Inside each end truck of a gantry, a pinion on the cross shaft drives a gear ring bolted to the running wheel. The ring has 70 teeth of module 4, 20° pressure angle, and is 38 mm wide. The shafts are 220 mm apart. The pinion's shaft is 40 mm thick with a key 12 × 8 mm, 50 mm long. Take the ring's outer face as datum. The truck's side plate stands 16 mm outward from it. Inward, the wheel's flange, 296 mm in diameter, begins 44 mm from the datum, and the key lies from 8 to 58 mm from it.

At the drive's peak one pinion passes 3.5 kN at the teeth, or 7 kN if the other truck runs free. It reverses at every trip, in dust. Eighty a year.

The centre distance settles the teeth: 2 × 220 / 4 − 70 = 40. With the ring's full width of 38 mm, 7 kN bends the root to 7,000 / (38 × 4 × 0.39) = 118 MPa, so the width needs no increase.

The bore has to be longer than the teeth to cover the 50 mm key, so there is a hub 25 mm long. Outward it would hit the side plate, which leaves only 16 mm. It points inward, over the wheel's flange. There the flange's edge is 220 − 148 = 72 mm from the pinion's axis, and a 70 mm hub, 35 mm in radius, clears it by 37 mm.

I make it from C45, hobbed with 0.3 mm of backlash and with hardened teeth, since it reverses at every trip. An M8 set screw in the hub presses on the key and holds the pinion endways.

CAD program (CadQuery, mm):

```python
"""Travel pinion."""

import math
import cadquery as cq

KEYS = {25: (8, 7, 4, 3.3), 40: (12, 8, 5, 3.3), 60: (18, 11, 7, 4.4)}  # DIN 6885 by shaft: width, height, depth in the shaft, in the hub
TRAVEL_MODULE = 4
PINION_TEETH = 40
GEAR_W = 38
PINION_HUB = (70, 25)
BACKLASH = 0.3
CROSS_SHAFT_D = 40


def turned(*profile):
    """A round piece from its half section, as (diameter, z)."""
    return cq.Workplane("XZ").polyline([(d / 2, z) for d, z in profile]).close().revolve(360, (0, 0, 0), (0, 1, 0))


def gear_section(module, teeth, backlash=BACKLASH):
    """Involute teeth of 20 degrees, one of them on +x, with the root fillets that the hob's rounded tips leave."""
    pitch, pressure, nose = module * teeth / 2, math.radians(20), 0.2 * module
    base, tip, depth, width = pitch * math.cos(pressure), pitch + module, 1.25 * module - nose, (math.pi * module / 2 - backlash) / 2
    involute = lambda a: math.tan(a) - a
    polar = lambda r, a: (r * math.cos(a), r * math.sin(a))
    rolled = lambda a: (width + depth * (math.tan(pressure) + math.tan(a)) + nose / math.cos(pressure)) / pitch

    # one side of a tooth, as (radius, angle)
    root = []
    for a in map(math.radians, (0, 20, 40, 55, 65, 70)):
        x, y = pitch - depth - nose * math.cos(a), -depth * math.tan(a) - nose * math.sin(a)
        root.append((math.hypot(x, y), math.atan2(y, x) + rolled(a)))
    start = root[-1][0]
    radii = [start + (tip - start) * (k / 5) ** 1.5 for k in range(1, 6)]
    flank = root[-1:] + [(r, width / pitch + involute(pressure) - involute(math.acos(base / r))) for r in radii]

    step = 2 * math.pi / teeth
    bottom, foot = root[0]
    section = cq.Workplane("XY").moveTo(*polar(bottom, -foot))
    for k in range(teeth):
        turn = step * k
        rising = lambda curve: [polar(r, turn - a) for r, a in curve[1:]]
        falling = lambda curve: [polar(r, turn + a) for r, a in curve[-2::-1]]
        section = (
            section
            .spline(rising(root), includeCurrent=True)
            .spline(rising(flank), includeCurrent=True)
            .threePointArc(polar(tip, turn), polar(tip, turn + flank[-1][1]))
            .spline(falling(flank), includeCurrent=True)
            .spline(falling(root), includeCurrent=True)
            .threePointArc(polar(bottom, turn + step / 2), polar(bottom, turn + step - foot))
        )
    return section.close()


def keyed_bore(d, length):
    """A hub's bore with its keyway on +x."""
    width, _, _, depth = KEYS[d]
    keyway = cq.Workplane("XY").box(d / 2 + depth, width, length, centered=(False, True, False))
    return cq.Workplane("XY").circle(d / 2).extrude(length).union(keyway)


module = TRAVEL_MODULE
teeth = PINION_TEETH
width = GEAR_W
hub = PINION_HUB
bore = CROSS_SHAFT_D
screw = 8

hub_d, top = hub[0], width + hub[1]
screw_hole = cq.Workplane("YZ").center(0, width + hub[1] / 2 - 2).circle(screw / 2).extrude(hub_d / 2)

result = (
    gear_section(module, teeth)
    .extrude(width)
    .union(turned((0, width), (hub_d, width), (hub_d, top - 1), (hub_d - 2, top), (0, top)))
    .cut(turned((0, 0), (bore + 2, 0), (bore, 1), (bore, top - 1), (bore + 2, top), (0, top)))
    .cut(keyed_bore(bore, top))
    .cut(screw_hole)
)
```
